- Left half of the shell over the nose and drive of a spraying helicopter; it meets the right half on the centre plane. 100 a year, with little money for tooling.
- Datum: x forward from the mast, y out from the centre, z up from the ground.
- Fixings: posts end at y = 99, at x 138, z 498 and x 335, z 428. Their rubber grommets need 9 mm holes.
- Cover: batteries to x = 523, 40 mm out; frame tops at z = 546.
- Keep clear: arms of the fan housing to z = 413 and y = 124, from x = 129 to 220; rotor controls at z = 578, 64 mm out.
- Muffler: front at x = 265, 300 °C. Foil cloth, fitted later, should keep the shell below 85 °C. The exhaust ends at x 300, y 153, z 307.
- The fan, at x = 174, draws air from inside.
- Sun, rain, chemicals.

A hundred shells a year do not pay for an injection mould, and hand-laid glass costs hours on every one. I vacuum-form ASA over a raised tool and trim it on a router. ASA stands sun, and softens at about 95 °C, so it survives beside the bare muffler where the foil cloth lines the shell, though without much in hand.

The wall is 1.6 mm, and the sides have 3° of draft to leave the tool. The shell is widest, 111 mm from the centre, near the engine, and closes to a blunt nose at x = 590, well ahead of the batteries.

The trimmed edge climbs over the fan housing and passes just ahead of the muffler. Behind x = 88 the top is cut away for the rotor controls. A dished recess makes room round the exhaust.

Three slots, 9 mm wide, let air in above the fan. Two 9 mm holes take the grommets. The joint face stops 0.075 mm short of the centre plane, to leave room for adhesive.

The model, in CadQuery:

```python
"""Canopy left."""

import math
import cadquery as cq

SIDES = (-1, 1)  # right, left
POSTS = [(138, 498), (335, 428)]
CANOPY_WALL = 1.6
CANOPY_SEAM = 0.15
CANOPY_ROWS = [(-90, 385, 580, 88, 3), (0, 380, 586, 96, 3), (100, 380, 588, 104, 3), (195, 345, 593, 109, 2.8), (255, 316, 583, 111, 2.6), (335, 305, 556, 106, 2.5),
               (414, 312, 519, 94, 2.4), (493, 325, 472, 73, 2.3), (533, 336, 444, 57, 2.2), (560, 347, 423, 41, 2.1), (580, 362, 405, 24, 2), (590, 379, 392, 7, 2)]
CANOPY_EDGE = [(295, 260), (289, 322, 40), (274, 368, 60), (246, 398, 120), (197, 430, 200), (138, 455, 200), (69, 473, 150), (20, 476, 4), (18, 488, 5),
               (-33, 507, 150), (-78, 535, 9), (-24, 558, 200), (56, 576, 200), (88, 581, 9.5), (88, 620)]
VENTS, VENT_W, VENT_R = [(150, 238, 88), (150, 244, 71), (148, 230, 53)], 9, 4.2
SCOOP, SCOOP_FLOOR = (283, 290, 74), 62


def outline(points, y):
    """A polygon in (x, z) at y, whose corners are rounded by their own third number."""
    corners = [cq.Vector(p[0], y, p[1]) for p in points]
    face = cq.Face.makeFromWires(cq.Wire.makePolygon(corners, close=True))
    for p, corner in zip(points, corners):
        if len(p) > 2:
            vertex = min(face.Vertices(), key=lambda v: (v.Center() - corner).Length)
            face = face.fillet2D(p[2], [vertex])
    return face


def even(rows, count=34):
    """Rows at even steps, on curves that pass through the given ones and never overshoot them."""
    steps = [math.hypot(b[0] - a[0], max(abs(v - u) for u, v in zip(a[1:4], b[1:4]))) for a, b in zip(rows, rows[1:])]
    rates = [[(v - u) / h for u, v in zip(a, b)] for a, b, h in zip(rows, rows[1:], steps)]
    slopes = [rates[0], *([2 * p * q / (p + q) if p * q > 0 else 0 for p, q in zip(a, b)] for a, b in zip(rates, rates[1:])), rates[-1]]
    out = []
    for i in range(count):
        s, k = i * sum(steps) / (count - 1), 0
        while k < len(steps) - 1 and s > steps[k]:
            s, k = s - steps[k], k + 1
        t, h = s / steps[k], steps[k]
        out.append([(1 + 2 * t) * (1 - t) ** 2 * a + t * (1 - t) ** 2 * h * p + t * t * (3 - 2 * t) * b + t * t * (t - 1) * h * q for a, b, p, q in zip(rows[k], rows[k + 1], slopes[k], slopes[k + 1])])
    return out


def half_section(x, z0, z1, width, power, y):
    """The right half of a section, from the plane y out to width, with 3 degrees of draft."""
    half, lean = (z1 - z0) / 2, math.tan(math.radians(3)) * width
    turns = [k * math.pi / 400 for k in range(401)]
    rise = [abs(math.sin(t)) ** (2 / power) if 0 < k < 400 else 0 for k, t in enumerate(turns)]
    fine = [cq.Vector(x, y - (width + y) * r, z0 + half + (half - lean * r) * math.copysign(abs(math.cos(t)) ** (2 / power), math.cos(t))) for t, r in zip(turns, rise)]
    run = [0]
    for a, b in zip(fine, fine[1:]):
        run.append(run[-1] + (b - a).Length)
    points = [fine[0]]
    for k in range(1, 12):
        s = run[-1] * k / 12
        i = max(j for j, d in enumerate(run) if d <= s)
        points.append(fine[i] + (fine[i + 1] - fine[i]) * ((s - run[i]) / (run[i + 1] - run[i])))
    points.append(fine[-1])
    ways = [cq.Vector(0, way * width, -lean).normalized() * (run[-1] / 12) for way in SIDES]
    return cq.Wire.assembleEdges([
        cq.Edge.makeSpline(points, tangents=ways, parameters=list(range(13)), scale=False),
        cq.Edge.makeLine(points[-1], points[0]),
    ])


def canopy_form(wall=0):
    """The right half as a solid, with its scoop; with a wall, the room inside it."""
    rows = even(CANOPY_ROWS)
    if wall:
        def inward(k, column):
            a, b = rows[max(k - 1, 0)], rows[min(k + 1, len(rows) - 1)]
            return wall * math.hypot(1, (b[column] - a[column]) / (b[0] - a[0]))
        nose = rows[-1]
        rows = [(r[0] - (k == 0), r[1] + inward(k, 1), r[2] - inward(k, 2), r[3] - inward(k, 3), r[4]) for k, r in enumerate(rows[:-1])]
        rows.append((nose[0] - wall, nose[1] + 0.5, nose[2] - 0.5, nose[3] - 0.5, nose[4]))
    x, z, r = SCOOP
    form = cq.Solid.makeLoft([half_section(*row, 0.5 if wall else 0) for row in rows])
    scoop = cq.Solid.makeCone(r - 12 + 0.6 * wall, r + 15 + 0.6 * wall, 60, cq.Vector(x, wall - SCOOP_FLOOR, z), cq.Vector(0, -1, 0))
    return cq.Workplane(obj=form).cut(cq.Workplane(obj=scoop))


def canopy_trim():
    face = outline([(620, 260), *CANOPY_EDGE, (620, 620)], -130)
    return cq.Workplane(obj=cq.Solid.extrudeLinear(face, cq.Vector(0, 130 - CANOPY_SEAM / 2, 0)))


def make_canopy_right():
    part = canopy_form().cut(canopy_form(CANOPY_WALL)).intersect(canopy_trim())
    for x0, x1, y in VENTS:
        vent = (
            cq.Workplane("XY", origin=((x0 + x1) / 2, -y, 520))
            .rect(x1 - x0, VENT_W)
            .extrude(100)
            .edges("|Z")
            .fillet(VENT_R)
        )
        part = part.cut(vent)
    return part.cut(cq.Workplane("XZ").pushPoints(POSTS).circle(9 / 2).extrude(130))


def make_canopy_left():
    return make_canopy_right().mirror("XZ")


result = make_canopy_left()
```
